Two shafts a year, for a flooded model submarine in fresh water. All positions are y, forward from the propeller's plane.

Bushes with a 4.13 mm bore sit at 13 to 30 and 182 to 187.5. Parts are driven by 1.5 mm cross pins at -7.25 (propeller), 72 (ratchet wheel) and 170.2 (pinion, whose front face is at 180.7). An M4 lock nut bears on the hub at -17 and is 5 mm long. A spinner with an M4 thread from -22.5 to -26.5 screws on behind it; its hole ends at -28.5.

The shaft slides in from astern with the tail, up to 1.5 mm off line at its tip. It must enter the front bush, whose mouth is 5.2 mm wide, before the pinion reaches a plate at 160.

It carries 0.15 N m running. When the ratchet catches, it sees 0.9 N m and 67 N sideways at 134.

The bushes fix the diameter at 4 mm, so strength has to come from the steel. Between the bushes, 67 N at y = 134 bends the shaft with 67 × 104 × 49 / 153 = 2,232 N mm. On a 4 mm section that is 355 MPa. Annealed 316, at about 205 MPa proof, would stay bent; bright-drawn 316 with 400 MPa holds, with little to spare. Its drawn skin also runs in the bushes as it comes.

The length follows from assembly. The pinion reaches the plate 20.7 mm before home, and the tip must then be past 182, so it has to end beyond 202.7. It ends at 204, which makes the shaft 231 mm long. The last 3 mm taper to 1.4 mm, so a tip 1.5 mm off line still enters the bush's mouth.

The aft 13 mm are threaded M4 for both nut and spinner. The three 1.5 mm pin holes lie in one plane, so one drilling set-up makes them.

The part in FreeCAD (millimetres):

```python
"""Propeller shaft. z runs forward from its aft end, which lies at y = -27."""

import FreeCAD as App
import Part
from FreeCAD import Vector

SECTION_L = 200
SEAMS = [SECTION_L * k for k in (1, 2, 3, 4)]
SPIGOT_L = 12
SHAFT_D = 4
SHAFT_Y = (-27, 204)
SHAFT_PIN_D = 1.5
SHAFT_POINT = (1.4, 3)  # diameter, length; the point finds the gearbox's bush before the pinion reaches the rear plate
BUSH_FLANGE = 1
DRIVE_PIN_Y = -7.25
END_PLAY = 0.3
LOCK_Y = 134
LOCK_WHEEL_W = 7
LOCK_HUB = (10, 7)
LOCK_SLEEVE_L = 55
PLATE_T = 5
FRONT_PLATE_Y = SEAMS[0] - SPIGOT_L - PLATE_T
GEAR_FACE_Y = FRONT_PLATE_Y - BUSH_FLANGE - END_PLAY
PINION_FACE_Y = GEAR_FACE_Y - 1  # room for the scatter of the tail's length
GEAR_PIN_Z = 10.5


def cross_hole(z, d):
    return Part.makeCylinder(d / 2, 40, Vector(-20, 0, z), Vector(1, 0, 0))


LOCK_HUB_PIN_Y = LOCK_Y - LOCK_WHEEL_W / 2 - LOCK_SLEEVE_L - LOCK_HUB[1] / 2
SHAFT_HOLES = [y - SHAFT_Y[0] for y in (DRIVE_PIN_Y, LOCK_HUB_PIN_Y, PINION_FACE_Y - GEAR_PIN_Z)]
SHAFT_L = SHAFT_Y[1] - SHAFT_Y[0]

shaft = Part.makeCylinder(SHAFT_D / 2, SHAFT_L - SHAFT_POINT[1])
shaft = shaft.makeChamfer(0.5, [e for e in shaft.Edges if e.CenterOfMass.z < 0.01])
point = Part.makeCone(SHAFT_D / 2, SHAFT_POINT[0] / 2, SHAFT_POINT[1], Vector(0, 0, SHAFT_L - SHAFT_POINT[1]))
shaft = shaft.fuse(point).removeSplitter()
for z in SHAFT_HOLES:
    shaft = shaft.cut(cross_hole(z, SHAFT_PIN_D))

result = shaft
Part.show(result)
```
